Cooling air for an outdoor vehicle's electronics passes a 57 mm round opening in a flat wall, once on the way in and once on the way out, and this part keeps dust and grass out of each. It lies on the wall under a hood that is 90 × 96 mm inside. Measured from the opening's centre, four 9 mm round bosses of the hood reach the wall at ±25 mm both ways, and a 14 mm collar on each boss stops 3.5 mm from the wall. The fan moves 28 m³/h at most, and spray may come up through the hood's slots. The hood is offered up from outside with this part already in it, and students will take it off to clean it. Two are needed a year.

Air at 28 m³/h through a 57 mm opening moves at about 3 m/s, so the filter must be open. I use open-cell filter foam with 30 pores an inch, which can also be rinsed and put back.

The mat is 72 mm square, so it overlaps the opening by 7.5 mm at its narrowest and still leaves room inside the hood. At 5 mm thick it is squeezed to 3.5 mm under the four collars, which press it on the wall at its corners.

Its holes are 8.6 mm for 9 mm bosses. The foam grips them, and the mat stays in the hood while that is offered up or taken away. Each hole keeps 6.7 mm of foam to the edge, enough to pull the mat off without tearing it. The laser cuts outline and holes in one pass, with no die to pay for.

CAD program (CadQuery, mm):

```python
"""Filter mat."""

import cadquery as cq

FAN_PITCH = 50
MAT = 72
MAT_T = 5
HOOD_BOSS = 9

result = (
    cq.Workplane("XY")
    .box(MAT, MAT, MAT_T, centered=(True, True, False))
    .edges("|Z")
    .fillet(6)
    .faces(">Z")
    .workplane()
    .rarray(FAN_PITCH, FAN_PITCH, 2, 2)
    .hole(HOOD_BOSS - 0.4)  # they grip the hood's bosses
)
```
